- Lets air into a spray tank through the middle of its filler cap, and keeps the cap's arm on that cap.
- Datum: the top of the cap's centre, which is 5.5 mm thick and made of polypropylene. Its hole is 6 mm at the top and narrows by 0.03 mm per mm.
- The arm lies on the cap. It is 3 mm thick with a 6.4 mm hole, and must stay free to turn.
- A rubber duckbill valve plugs in from below with a hollow stem of 2.6 to 2.8 mm. It stops liquid from splashing out.
- Air needed: 2.4 L/min.
- Spray chemicals; handled with gloves.
- 2,000 a year.

Air, arm and valve all meet in one hole, so one moulding serves all three. It is polypropylene like the cap, so the two can be welded for good.

The stem is 9 mm long and has the hole's own taper. It is 0.07 mm oversize, so it grips before welding. On so slight a taper it first grips about 2.4 mm too high, and has no shoulder to end its travel when it is driven further. The welding press therefore needs a fixed stop that leaves 3.3 mm under the head: the 3 mm arm then turns with 0.3 mm to spare. Driven deeper, the head would clamp the arm. The stem's end comes just through the cap, where the valve's flange can bear on it.

The bore runs right through, from 2.6 mm at the valve's end to 1.8 mm at the top. At 2.4 L/min the air moves at 16 m/s there, a loss of only a few millibars. The head is 23 mm across, far wider than the arm's hole.

CAD program (FreeCAD, mm):

```python
"""Vent knob. z = 0 is the underside of its head, 3.3 mm above the top of the cap's centre; the stem points down."""

import FreeCAD as App
import Part
from FreeCAD import Vector

CAP_ARM_T = 3
VENT_STEM = 6


def turned(profile):
    """A body of revolution from (radius, place along the axis)."""
    points = [Vector(r, 0, z) for r, z in profile]
    section = Part.Face(Part.makePolygon(points + points[:1]))
    return section.revolve(Vector(0, 0, 0), Vector(0, 0, 1), 360)


KNOB_R = 11.5
KNOB_H = 4.5
VENT_TAPER = 0.03
VENT_L = 9

stem, length = VENT_STEM / 2 + 0.04, VENT_L
knob = turned([(1.3, -length), (stem - 0.5, -length), (stem - (length - 0.6 - CAP_ARM_T) * VENT_TAPER / 2, 0.6 - length),
               (stem + CAP_ARM_T * VENT_TAPER / 2, 0),
               (KNOB_R, 0), (KNOB_R - 0.3, KNOB_H - 1), (KNOB_R - 1.5, KNOB_H), (0.9, KNOB_H)])

result = knob
Part.show(result)
```
